This is the magnet body of a spring-applied brake in a motor tube of 34 mm bore: energised, it must pull a steel plate across 0.12 mm against 24 N of springs, and let go when switched off. Measured from the flange it seats on, a 19 mm bore lies ahead, with a bearing in it from 5 mm on and a 1.5 mm pin at 270° reaching in to radius 8.6 mm, centred 1.6 mm ahead; an 8.4 mm shaft turns through the middle. It holds a coil bobbin 16.1 by 24.2 mm and 12.4 mm long, whose two 1.3 mm leads leave at 90° and radius 15 mm, four 2.8 mm springs compressed to 8.1 mm (radius 14.5 mm; 30, 150, 210, 330°), and four spacers with 2.97 x 1.5 mm pilots on M2 screws (same radius; 60, 120, 240, 300°), while M2.5 screws pass at radius 14.7 mm (0, 180°); 3,000 a year.

The body has to carry flux and is nearly all round, so I turn it from free-cutting soft steel, mill the holes and notches, and coat it with zinc.

It is 33.6 mm across and 17.5 mm long: 15 mm behind the flange's face and a 2.5 mm pilot ahead of it. A ring groove, 16 to 24.4 mm and 13 mm deep, takes the bobbin, leaves 0.6 mm over it for potting, and separates an inner from an outer pole. The back is 2 mm thick there, thickened near the shaft by the 18.97 mm pilot that centres the yoke. A 1.6 mm notch in the pilot fits the pin.

The inner pole stands 0.04 mm back. The closed plate never touches it, so remanence in the steel can't hold the plate against the springs.

Spring pockets are 3 mm by 8 mm, in the middle of the outer pole, with 0.8 mm of wall on each side. The spacers' pilots stand in 3 mm seats, and notches let the leads and long screws pass.

CAD program (FreeCAD, mm):

```python
"""Brake yoke. Its back seats on the flange at z = 0, with a pilot in the bearing's bore and a notch for the flange's pin."""

from math import cos, radians, sin
import FreeCAD as App
import Part
from FreeCAD import Vector

FRAME_D = 38
TOP = 90
EDGE = 0.3
SPIGOT_PLAY = 0.03
PIN_SLOT = 1.6
LONG_PIN_L = 10
CLOCK_ANGLE = 270
CLOCK_R = 18.6
TIE_ANGLES = (0, 180)
TIE_R = 14.7
TIE_NOTCH = 3.4
BEARING_D = 19
BRAKE_D = 33.6
BRAKE_BORE = 9.2
BRAKE_BOLT_R = 14.5
POLE_RELIEF = 0.04
BRAKE_SCREW_ANGLES, BRAKE_SPRING_ANGLES = (60, 120, 240, 300), (30, 150, 210, 330)
SPACER_SEAT = 3
SPACER_SEAT_L = 2.5
SPACER_DRILL = 2.8
YOKE_L, YOKE_PILOT_L, YOKE_KEY_L, GROOVE_IN, GROOVE_OUT, GROOVE_L = 15, 2.5, 1.8, 16, 24.4, 13
LEAD_NOTCH = 4
LEAD_NOTCH_R = 13.5
LEAD_NOTCH_L = 10
SPRING_HOLE, SPRING_HOLE_L = 3, 8


def polar(r, angle, z):
    return Vector(r * cos(radians(angle)), r * sin(radians(angle)), z)


def section(*corners):
    """Half of a turned section, from (radius, z) corners."""
    points = [Vector(r, 0, z) for r, z in corners]
    return Part.Face(Part.makePolygon(points + points[:1]))


def notches(r, width, angles, z, length):
    """Notches that run outward from a round end, whose centre is at radius r."""
    half, end = width / 2, r + FRAME_D / 4
    outline = Part.Wire([
        Part.Arc(Vector(r, half, z), Vector(r - half, 0, z), Vector(r, -half, z)).toShape(),
        Part.makeLine(Vector(r, -half, z), Vector(end, -half, z)),
        Part.makeLine(Vector(end, -half, z), Vector(end, half, z)),
        Part.makeLine(Vector(end, half, z), Vector(r, half, z)),
    ])
    notch = Part.Face(outline).extrude(Vector(0, 0, length))
    return [notch.rotated(Vector(0, 0, 0), Vector(0, 0, 1), angle) for angle in angles]


bore, rim, pilot, middle, inner = BRAKE_BORE / 2, BRAKE_D / 2, (BEARING_D - SPIGOT_PLAY) / 2, (GROOVE_IN + GROOVE_OUT) / 4, YOKE_L - POLE_RELIEF
yoke = section((bore + EDGE, -YOKE_PILOT_L), (pilot - EDGE, -YOKE_PILOT_L), (pilot, EDGE - YOKE_PILOT_L), (pilot, 0), (rim - EDGE, 0), (rim, EDGE), (rim, YOKE_L - EDGE),
               (rim - EDGE, YOKE_L), (middle, YOKE_L), (middle, inner), (bore + EDGE, inner), (bore, inner - EDGE), (bore, EDGE - YOKE_PILOT_L))
yoke = yoke.revolve(Vector(0, 0, 0), Vector(0, 0, 1), 360)

groove_floor = Vector(0, 0, YOKE_L - GROOVE_L)
groove = Part.makeCylinder(GROOVE_OUT / 2, GROOVE_L, groove_floor).cut(Part.makeCylinder(GROOVE_IN / 2, GROOVE_L, groove_floor))
yoke = yoke.cut(groove)

cuts = notches(TIE_R, TIE_NOTCH, TIE_ANGLES, 0, YOKE_L)
cuts += notches(LEAD_NOTCH_R, LEAD_NOTCH, [TOP], YOKE_L - LEAD_NOTCH_L, LEAD_NOTCH_L)
cuts += notches(CLOCK_R - LONG_PIN_L - EDGE, PIN_SLOT, [CLOCK_ANGLE], -YOKE_PILOT_L, YOKE_KEY_L)
for angle in BRAKE_SCREW_ANGLES:
    cuts.append(Part.makeCylinder(SPACER_DRILL / 2, YOKE_L, polar(BRAKE_BOLT_R, angle, 0)))
    cuts.append(Part.makeCylinder(SPACER_SEAT / 2, SPACER_SEAT_L, polar(BRAKE_BOLT_R, angle, YOKE_L - SPACER_SEAT_L)))
for angle in BRAKE_SPRING_ANGLES:
    cuts.append(Part.makeCylinder(SPRING_HOLE / 2, SPRING_HOLE_L, polar(BRAKE_BOLT_R, angle, YOKE_L - SPRING_HOLE_L)))
for tool in cuts:
    yoke = yoke.cut(tool)

result = yoke.removeSplitter()
Part.show(result)
```
